- Wheel-side half of a small gearbox. Datum: output axis and split plane; x points away from the motor, z outward.
- Output shaft: 5.4 mm, 90 rpm, 13 N radial load; its collar ends at z = 8.0.
- Gear pin: 2 mm, at x = -11.25, ending at z = 8.4. Gears reach 9.3 mm from the output axis, 7.9 from the pin, and up to z = 7.7. The one on the pin has a recess round the pin's end, 4.3 mm wide and down to z = 6.9.
- Motor: 20.1 mm round with flats 15.1 apart that face z, front face at x = -26.5, nose 6.1 mm. A strap with windows 5.6 mm wide must catch at x = -30.3.
- Other half: pegs 1.4 x 1.8 mm at (8.8, ±8.8), screw pilots at (-23.3, ±5.4) for 1.7 mm tapping screws with heads 3.2 x 1.4 mm.
- M3 screws cross at (-20.5, ±8.75). A flat plate clamps on z = 9.4 from x = -26.5 to -14.5.
- A deck rests on the side at y = 11.6; either side may face up.
- Silicone grease, indoors. 40,000 a year.

Bearing, pin seat, motor cradle and strap hook all belong in one piece, so I mould it in ABS, parted at the open face, with 1.2 mm walls and 1 degree of draft.

The shaft runs directly in a 5.6 mm bore. A 0.6 mm boss outside lengthens it to 1.9 mm, 1.6 of it beyond the lead-in, and 13 N gives 1.5 MPa. The pin's end sits in a small boss with 0.1 mm of end play.

Draft lets the side walls fall away by 0.16 mm over their height, so a deck would not lie true on them. Two level pads on each side, 0.35 mm high, carry it instead.

The clamped plate covers the case screws, so their heads sink 1.6 mm. The motor sits in a collar with a 1 mm wall. Its hook is 5 mm wide and 1.6 mm high, sloped toward the motor so that the strap rides over it.

CAD program (build123d, mm):

```python
"""Outer case. The lid, on the wheel's side."""

from math import radians, tan
from build123d import *

DRAFT, PIN_DRAFT = 1, 0.6
UP = (Align.CENTER, Align.CENTER, Align.MIN)
DOWN = (Align.CENTER, Align.CENTER, Align.MAX)
CASE_SCREW_D = 1.7
CASE_SCREW_HEAD = 3.2
CASE_FRONT, CASE_BACK, CASE_W, CASE_T, CASE_CORNER = 11.3, -26.3, 22.5, 18.8, 4
CASE_WALL, CASE_FLOOR = 1.2, 1.3
COLLAR_END, COLLAR_D, COLLAR_FLATS = -38, 22.3, 17.3
MOUNT_X, MOUNT_PITCH, MOUNT_D = -20.5, 17.5, 3.1
SEAT_PAD_X, SEAT_PAD_W, SEAT_PAD_H = 4, 1.5, 0.35  # level pads on which the deck lies, here and at the mounting holes
HOOK_X, HOOK_L, HOOK_W, HOOK_H = -30.3, 3.4, 5, 1.6
JOURNAL_D, JOURNAL_H, JOURNAL_PLAY = 7.6, 0.6, 0.2
CASE_SCREW_X = -23.3
CASE_SCREW_Y = 5.4
CASE_SCREW_SINK = 1.6
CHANNEL_W, BOSS_FRONT = 6.4, -18  # between the screw bosses
CORING_X, CORING_Y, CORING_D = -24.2, 8.6, 2  # lightens the rear corners
DOWEL_AT, DOWEL_D, DOWEL_H = 8.8, 1.4, 1.8  # locating pegs
PIN_D = 2
PIN_TOP = 8.4
LID_BOSS_D = 3.8
LID_BOSS_H = 1.1
END_PLAY = 0.1
BORE_LEAD_IN = 0.3
SHAFT_D = 5.4
MODULE = 0.5
SLOW_PINION = 15
SLOW_TEETH = 30
PIN_X = -MODULE * (SLOW_PINION + SLOW_TEETH) / 2
ROOM_Z = CASE_T / 2 - CASE_FLOOR
MOTOR_X = -26.5
CAN_D = 20.1
CAN_FLATS = 15.1
NOSE_D = 6.1


def flatted(diameter, flats):
    """A circle with two flats that face the sketch's y, which is the part's z here."""
    with BuildSketch() as section:
        Circle(diameter / 2)
        Rectangle(diameter + 1, flats, mode=Mode.INTERSECT)
    return section.sketch


def case_room():
    """What is hollow in either half of the case: the gear room, the motor's cradle and the passage between them."""
    back, half = CASE_BACK + CASE_WALL, CASE_W / 2 - CASE_WALL
    front = CASE_FRONT - CASE_WALL
    with BuildPart() as cradle:
        with BuildSketch(Plane.YZ.offset(MOTOR_X + 1)):
            add(flatted(CAN_D + 0.2, CAN_FLATS + 0.2))
        extrude(amount=COLLAR_END)
        with BuildSketch():
            with Locations((MOTOR_X + CAN_FLATS / 2 * tan(radians(DRAFT)), 0)):
                Rectangle(-COLLAR_END, 2 * CASE_W, align=(Align.MAX, Align.CENTER))
        extrude(amount=CASE_T, taper=DRAFT, mode=Mode.INTERSECT)
    with BuildPart() as room:
        with BuildSketch() as plan:
            with Locations(((front + back) / 2, 0)):
                RectangleRounded(front - back, 2 * half, CASE_WALL)
            with Locations((DOWEL_AT, DOWEL_AT), (DOWEL_AT, -DOWEL_AT)):
                Circle(DOWEL_D / 2 + 1.1, mode=Mode.SUBTRACT)
            for way in (-1, 1):  # bosses for the case screws and the mounting holes
                with Locations((BOSS_FRONT - half, way * (CHANNEL_W / 2 + half))):
                    RectangleRounded(2 * half, 2 * half, CASE_CORNER, mode=Mode.SUBTRACT)
            fillet([v for v in plan.vertices() if abs(abs(v.Y) - half) < 0.01 or abs(v.X - front) < 0.01 or abs(v.X - back) < 0.01], 0.5)
        extrude(amount=ROOM_Z)
        draft([face for face in room.faces() if abs(face.normal_at().Z) < 0.5], Plane.XY, DRAFT)
        add(cradle.part)
        with BuildSketch(Plane.YZ.offset(MOTOR_X - 1)):  # centres the motor's nose
            Circle(NOSE_D / 2 + 0.05)
            Rectangle(2 * NOSE_D, NOSE_D, align=UP[1:], mode=Mode.INTERSECT)
        extrude(amount=CASE_WALL + 2.2)
    return room.part


def cored_hole(diameter, depth):
    """A hole that widens along +z by the draft of its core pin."""
    with BuildPart() as hole:
        Cone(diameter / 2, diameter / 2 + depth * tan(radians(PIN_DRAFT)), depth, align=UP)
    return hole.part


def case_half():
    """The shell that both halves share, open toward -z."""
    with BuildPart() as collar:
        with BuildSketch(Plane.YZ.offset(CASE_BACK + 1)):
            add(flatted(COLLAR_D, COLLAR_FLATS))
        extrude(amount=COLLAR_END - CASE_BACK - 1)
        with BuildSketch():
            Rectangle(-2 * COLLAR_END, 2 * CASE_W)
        extrude(amount=CASE_T, taper=DRAFT, mode=Mode.INTERSECT)
    with BuildPart() as hook:  # for the strap, with a lead-in toward the motor
        with BuildSketch(Plane.XZ.offset(-HOOK_W / 2)) as side_view:
            base = COLLAR_FLATS / 2
            Polygon((HOOK_X - HOOK_L, base), (HOOK_X, base), (HOOK_X, base + HOOK_H), (HOOK_X - HOOK_L / 2, base + HOOK_H), align=None)
            fillet(side_view.vertices().group_by(Axis.Y)[-1].sort_by(Axis.X)[0], 2)
        extrude(amount=HOOK_W)
    with BuildPart() as case:
        with BuildSketch() as plan:
            with Locations(((CASE_FRONT + CASE_BACK) / 2, 0)):
                Rectangle(CASE_FRONT - CASE_BACK, CASE_W)
            fillet(plan.vertices().group_by(Axis.X)[-1], CASE_CORNER)
        extrude(amount=CASE_T / 2, taper=DRAFT)
        fillet(case.faces().sort_by(Axis.Z)[-1].edges(), 0.5)
        add([collar.part, hook.part])
        with Locations((MOUNT_X, 0, 0), (SEAT_PAD_X, 0, 0)):
            Box(SEAT_PAD_W, CASE_W + 2 * SEAT_PAD_H, CASE_T / 2 - 0.6, align=UP)
        with Locations((0, 0, CASE_T / 2)):
            Cone(JOURNAL_D / 2 + 0.2, JOURNAL_D / 2, JOURNAL_H, align=UP)
        add(case_room(), mode=Mode.SUBTRACT)
        Cylinder((SHAFT_D + JOURNAL_PLAY) / 2, CASE_T, align=UP, mode=Mode.SUBTRACT)  # plain bearing
        with Locations((0, 0, ROOM_Z)):
            Cone((SHAFT_D + JOURNAL_PLAY) / 2 + BORE_LEAD_IN, (SHAFT_D + JOURNAL_PLAY) / 2, BORE_LEAD_IN, align=UP, mode=Mode.SUBTRACT)
        with Locations((MOUNT_X, MOUNT_PITCH / 2), (MOUNT_X, -MOUNT_PITCH / 2)):
            add(cored_hole(MOUNT_D, CASE_T / 2), mode=Mode.SUBTRACT)
        with Locations(*[Location((CORING_X, way * CORING_Y, ROOM_Z), (180, 0, 0)) for way in (-1, 1)]):
            add(cored_hole(CORING_D, ROOM_Z), mode=Mode.SUBTRACT)
    return case.part


boss_top = ROOM_Z - LID_BOSS_H
with BuildPart() as case:
    add(case_half())
    with Locations((PIN_X, 0, boss_top)):
        Cylinder(LID_BOSS_D / 2, LID_BOSS_H, align=UP)
        Cylinder(PIN_D / 2 + 0.02, PIN_TOP + END_PLAY - boss_top, align=UP, mode=Mode.SUBTRACT)
        Cone(PIN_D / 2 + 0.3, PIN_D / 2, 0.3, align=UP, mode=Mode.SUBTRACT)
    with Locations((DOWEL_AT, DOWEL_AT), (DOWEL_AT, -DOWEL_AT)):
        Cylinder(DOWEL_D / 2 + 0.05, DOWEL_H + 0.4, align=UP, mode=Mode.SUBTRACT)
    with Locations((CASE_SCREW_X, CASE_SCREW_Y), (CASE_SCREW_X, -CASE_SCREW_Y)):
        add(cored_hole(CASE_SCREW_D + 0.15, CASE_T / 2), mode=Mode.SUBTRACT)
        with Locations((0, 0, CASE_T / 2)):
            Cylinder(CASE_SCREW_HEAD / 2 + 0.15, CASE_SCREW_SINK, align=DOWN, mode=Mode.SUBTRACT)

result = case.part
```
